Dealers reach the control boxes of an indoor robot through an opening in the flat front of its shell, 320 mm wide, 91 high and open at the top, and need a removable cover that lies flush in it. Taken from the cover's middle, four M4 threads at 304×48 mm lie in strips 78 mm high, 1.5 mm behind the shell's face, a 90×25 depth camera looks out 2 mm above centre through a pane bonded inside, and two 22 mm ultrasonic sensors sit 122 mm to either side and 25 above. Level with the lower edge, a chassis shelf begins 12 mm behind the face. The cover meets hands and light knocks; 150 a year.

The threaded strips lie 1.5 mm back, so a 1.5 mm DC01 sheet comes out flush with the shell. At 318×90 mm it leaves 1 mm at both ends and below.

A flat sheet that long would drum between its end screws. The upper and lower edges are therefore folded back 11 mm, which makes a shallow channel. The lower flange still clears the chassis shelf by 1 mm.

All openings are laser cut before folding. The camera looks through an 86×20 slot, which hides its rim by 2 mm at the ends and 2.5 above and below. The sensors get the standard 22.3 mm holes, and the screws 4.5 mm clearance holes.

The part in build123d (millimetres):

```python
"""Front panel. Opens on depth camera, motor driver, navigation computer and front lidar"""

from build123d import *

SKIN, SKIN_R = 1.5, 1.5
ROOM = 1  # between rolled, folded or welded pieces that pass each other
CLEAR = {3: 3.4, 4: 4.5, 5: 5.5, 6: 6.6, 8: 9}  # ISO 273 clearance holes
CORNERS = [(1, 1), (-1, 1), (-1, -1), (1, -1)]
CREASE_Z = 194
PANEL_HOLE = 22.3
END_PANEL_W, END_PANEL_Z, END_PANEL_FLANGE = 318, 103, 11  # width, height of the lower edge above the floor, depth of the flanges
END_PANEL_H, END_Z = CREASE_Z - ROOM - END_PANEL_Z, (CREASE_Z - ROOM + END_PANEL_Z) / 2
END_SCREWS = (304, 48)
DEVICE_Z = 173
SONAR_Y = 122
DEPTH_Z = 150
DEPTH_L = 90
DEPTH_H = 25


def grid(size, about=(0, 0)):
    """The corners of a rectangle."""
    return [(about[0] + i * size[0] / 2, about[1] + j * size[1] / 2) for i, j in CORNERS]


def row(count, pitch, about=0):
    return [about + (k - (count - 1) / 2) * pitch for k in range(count)]


def folded(plane, points, t, r):
    """The section of a folded sheet, by the corners of its middle line."""
    with BuildSketch(plane) as section:
        with BuildLine():
            FilletPolyline(points, radius=r + t / 2)
        trace(line_width=t)
    return section.sketch


def holes(d, points, plane=Plane.XY):
    with BuildSketch(plane) as pattern:
        with Locations(*points):
            Circle(d / 2)
    return pattern.sketch


def end_panel(openings):
    """A shallow channel that lies flush in the shell's end; its outside is z = 0, and y is up"""
    edge = END_PANEL_H / 2 - SKIN / 2
    with BuildPart() as panel:
        extrude(folded(Plane.YZ, [(-edge, -END_PANEL_FLANGE), (-edge, -SKIN / 2), (edge, -SKIN / 2), (edge, -END_PANEL_FLANGE)], SKIN, SKIN_R), END_PANEL_W / 2, both=True)
        for opening in (holes(CLEAR[4], grid(END_SCREWS)), openings):
            extrude(opening, -SKIN, mode=Mode.SUBTRACT)
    return panel.part


with BuildSketch() as openings:
    with Locations((0, DEPTH_Z - END_Z)):
        SlotOverall(DEPTH_L - 4, DEPTH_H - 5)
    with Locations(*[(x, DEVICE_Z - END_Z) for x in row(2, 2 * SONAR_Y)]):
        Circle(PANEL_HOLE / 2)

result = end_panel(openings.sketch)
```
